The dust box of a robot vacuum needs a lid that holds the filter, lets 1.5 l/s of air up through it, and serves as the handle for lifting the box out with about 3 N. Taking the floor and the body's centre as datum, +y forward, the box's rim is at z 60.4, with 1.2 mm walls whose outside runs at x ±39, y 6.5 and y -40.5, the rear corners rounded to 36 mm and the front ones to 3 mm; the side walls draw in by 0.7 degrees downward, and each has a window 6 mm wide and 2 mm high at y -1, with its upper edge at z 49.8, and a 1 mm fleece is glued underneath, 2.9 mm inside the outline. A cover leaves room up to z 73.5, the lid comes off by hand for rinsing in water, and 200,000 are made a year.

Water, hand force and a thin grid suit moulded ABS.

A 1.4 mm plate lies on the rim, and a 3 mm skirt inside the walls centres it. Ribs 1.6 mm wide divide the opening into eight panes with 17 cm² free in all. They stop the fleece from bulging upward, and a 3 mm land round the panes takes its glue.

Two legs, 6 mm wide and 1 mm thick, snap into the windows by 0.45 mm. They bend over the 8.1 mm below the skirt, a strain of 1.5 x 1 x 0.45/8.1² = 1.0%. The barbs' backs stand at 45 degrees to the pull. ABS on ABS has a friction of about 0.6 and locks from atan(1/0.6) = 59 degrees, so with backs at 60 degrees the lid may not come off by hand. Bending both legs takes 2 x 2300 x 6 x 1³ x 0.45/(4 x 8.1³) = 5.8 N, and the pull is then 5.8 x (0.6 + 1)/(1 - 0.6) = 23 N. That is well beyond the 3 N of lifting, yet should still give way to a firm hand; that force is to be tested.

A fin, 1.4 mm thick at its root, rises to z 72.8 as the grip. It stands on the middle rib, where it covers no pane.

The part in build123d (millimetres):

```python
"""Filter frame."""

from functools import cache
from math import radians, tan
from build123d import *

THIN = 1.6  # ribs between the panes
RIB = 1.2
DRAFT = 0.7  # degrees
SLOPE = tan(radians(DRAFT))
RADIUS = 115
U_CENTRE = -4.5
BIN_HALF = 39
BIN_REAR = -40.5
BIN_FRONT = 6.5
BIN_TOP = 60.4
BIN_WALL = 1.2
FRAME_T, FRAME_SKIRT, GRIP_Z = 1.4, 3, 72.8  # the filter's frame is the box's lid
SNAP_Y, SNAP_W, SNAP_T, SNAP_Z, SNAP_GRIP, SNAP_BACK = -1, 6, 1, 49.8, 0.45, 45  # ABS on ABS locks from a back of 59 degrees
FILTER_INSET = 2.9
FILTER_LAND = 3


def block(x0, x1, y0, y1, corner=0):
    with BuildSketch() as outline:
        with Locations(((x0 + x1) / 2, (y0 + y1) / 2)):
            Rectangle(x1 - x0, y1 - y0)
        if corner:
            fillet(outline.vertices(), corner)
    return outline.sketch


def pad(outline, z0, z1, mode=Mode.ADD):
    """Extrudes an outline between two heights."""
    extrude(Pos(0, 0, z0) * outline, z1 - z0, dir=(0, 0, 1), mode=mode)


def drafted(outline, wide, narrow):
    """The solids of an outline that narrows by the draft from height wide to height narrow."""
    faces = [face if face.normal_at().Z > 0 else -face for face in outline.faces()]
    solids = [Solid.extrude_taper(face, (0, 0, abs(narrow - wide)), DRAFT) for face in faces]
    return [Pos(0, 0, wide) * (solid if solid.center().Z * (narrow - wide) > 0 else solid.mirror(Plane.XY)) for solid in solids]


def draw(outline, wide, narrow, mode=Mode.ADD):
    """Extrudes an outline with draft."""
    add(drafted(outline, wide, narrow), mode=mode)


def prism(plane, points, corner=0):
    """A polygon on an upright plane, extruded right across the robot."""
    with BuildPart(mode=Mode.PRIVATE) as solid:
        with BuildSketch(plane) as section:
            Polygon(*points, align=None)
            if corner:
                fillet(section.vertices(), corner)
        extrude(amount=2 * RADIUS, both=True)
    return solid.part


def fin(plane, points, thick, root, tip, corner=0):
    """A drafted rib of that outline on an upright plane, so thick at its root."""
    blade = Rot(0, 0, Vector(1, 0).get_signed_angle(plane.x_dir)) * block(-RADIUS, RADIUS, -thick / 2, thick / 2)
    return prism(plane, points, corner) & drafted(blade, root, tip)[0]


def barbed_leg(face, top, keeper, gap, grip, thick, back):
    """The section of a leg that hangs from top. Its barb's back lies under the keeper's edge, at that angle to the pull; its lead-in has 30 degrees."""
    fall = 1 / tan(radians(back))
    (root, z), (head, _) = face(keeper + gap * fall - 0.05), face(top)
    tip, point = root + gap + grip, z - (gap + grip) * fall
    return [(head, top), (root, z), (tip, point), (tip, point - 0.4), (tip - 0.85, point - 1.9), (root - thick + 0.05, point - 1.9), (head - thick - 0.05, top)]


def bin_outline(inset):
    """The dust box's outline, or one that lies so far inside it."""
    half, front, radius = BIN_HALF - inset, BIN_FRONT - inset, U_CENTRE - BIN_REAR - inset
    flat = half - radius
    with BuildSketch() as outline:
        with BuildLine():
            Polyline((half, U_CENTRE), (half, front), (-half, front), (-half, U_CENTRE))
            CenterArc((-flat, U_CENTRE), radius, 180, 90)
            Line((-flat, BIN_REAR + inset), (flat, BIN_REAR + inset))
            CenterArc((flat, U_CENTRE), radius, 270, 90)
        make_face()
        fillet(outline.vertices().group_by(Axis.Y)[-1], max(3 - inset, 1))
    return outline.sketch


def snap_face(z):
    """A point on the outside of the frame's right leg."""
    return BIN_HALF - BIN_WALL - SLOPE * (BIN_TOP - SNAP_Z) - 0.1 - SLOPE * (z - SNAP_Z), z


def at_snaps(section):
    """A section of (x, z), as wide as a leg, on both sides."""
    right = Pos(0, SNAP_Y) * fin(Plane.XZ, section, SNAP_W, BIN_TOP + FRAME_T + 1, SNAP_Z - 5)
    return [right, right.mirror(Plane.YZ)]


@cache
def make_filter_frame():
    top, foot = BIN_TOP + FRAME_T, BIN_TOP - FRAME_SKIRT
    with BuildPart() as frame:
        pad(bin_outline(0), BIN_TOP, top)
        draw(bin_outline(BIN_WALL + 0.1), BIN_TOP, foot)  # skirt
        chamfer(frame.faces().sort_by(Axis.Z)[0].edges() + frame.faces().sort_by(Axis.Z)[-1].edges(), 0.4)
        draw(bin_outline(2 * BIN_WALL), foot, BIN_TOP, Mode.SUBTRACT)
        with BuildSketch(Plane.XY.offset(BIN_TOP)):  # eight panes
            add(bin_outline(FILTER_INSET + FILTER_LAND))
            with Locations((0, (BIN_REAR + BIN_FRONT) / 2)):
                Rectangle(2 * BIN_HALF, THIN, mode=Mode.SUBTRACT)
                with GridLocations(BIN_HALF / 2.4, 1, 3, 1):
                    Rectangle(THIN, 2 * BIN_HALF, mode=Mode.SUBTRACT)
        extrude(amount=FRAME_T, mode=Mode.SUBTRACT)
        add(at_snaps([snap_face(foot - 1), (BIN_HALF + 1, foot - 1), (BIN_HALF + 1, top + 1), snap_face(top + 1)]), mode=Mode.SUBTRACT)
        add(at_snaps(barbed_leg(snap_face, BIN_TOP, SNAP_Z, 0.1, SNAP_GRIP, SNAP_T, SNAP_BACK)))
        grip = [(BIN_REAR + 2, top - 1), (BIN_FRONT - 2, top - 1), (U_CENTRE, GRIP_Z), (BIN_REAR / 2 - 2, GRIP_Z)]
        add(fin(Plane.YZ, grip, RIB + 0.2, top - 1, GRIP_Z))
    return frame.part


result = make_filter_frame()
```
